A linear actuator of 1,500 N lifts and presses the head of a floor polishing robot. Each of its ends needs a fork that holds it on a flat steel seat, and one design should serve both, 240 a year. From the centre of the seat, the actuator's pin must lie 27.5 mm out. The eye is 20 mm wide, reaches 10 mm beyond the pin and swings about 2 degrees. The bought pin is 6 mm in diameter, with 35.2 mm from its head to its clip. The seat offers 44 mm along the pin and 36 mm across it, with two clearance holes for M6, 10 mm to each side of the centre across the pin, whose screws reach up to 12.5 mm past its face. The force may pull or push, in damp air.

I mill a block of 6061 aluminium, 35 × 32 × 36.5 mm, sawn from rectangular bar. The width follows from the pin's grip, and the depth fits the seat.

One slot, 20.4 mm wide, gives the eye 0.2 mm on each side and leaves two cheeks of 7.3 mm. At 1,500 N the pin presses on them with 750 / (6 × 7.3) = 17 MPa, so steel isn't needed. There are 6 mm of metal beyond the pin hole for when the actuator pulls. The hole is reamed to 6 mm so that the pin doesn't rattle.

The slot's floor is 16 mm above the seat. That leaves 1.5 mm under the swinging eye and enough depth for the two M6 threads, whose screws end 3.5 mm short of the slot. The block is symmetrical, so it can't be fitted the wrong way round. Anodising protects it from the damp.

CAD program (build123d, mm):

```python
"""Clevis."""

from build123d import *

X = Vector(1, 0, 0)
Z = Vector(0, 0, 1)
SIDES = (-1, 1)
UP = (Align.CENTER, Align.CENTER, Align.MIN)
CLEVIS_H = 27.5
CLEVIS_SIZE = (35, 32, 36.5)
CLEVIS_SCREW = 10


def facing(point, way):
    return Location(Plane(tuple(point), z_dir=tuple(way)))


def drill(points, d, way=-Z, depth=None):
    """Holes from the points along way, or right through both ways."""
    with Locations(*[facing(p, way) for p in points]):
        Cylinder(d / 2, depth or 1400, align=UP if depth else Align.CENTER, mode=Mode.SUBTRACT)


def block(x, y, z, mode=Mode.ADD):
    """A box between the two ends of each range."""
    with Locations((sum(x) / 2, sum(y) / 2, sum(z) / 2)):
        Box(abs(x[1] - x[0]), abs(y[1] - y[0]), abs(z[1] - z[0]), mode=mode)


CLEVIS_GAP = 20.4
CLEVIS_FLOOR = 16

_, d, h = CLEVIS_SIZE
with BuildPart() as clevis:
    Box(*CLEVIS_SIZE, align=UP)
    block((-CLEVIS_GAP / 2, CLEVIS_GAP / 2), (-d, d), (CLEVIS_FLOOR, h), Mode.SUBTRACT)
    drill([(0, 0, CLEVIS_H)], 6, X)
    drill([(0, s * CLEVIS_SCREW, 0) for s in SIDES], 6)

result = clevis.part
```
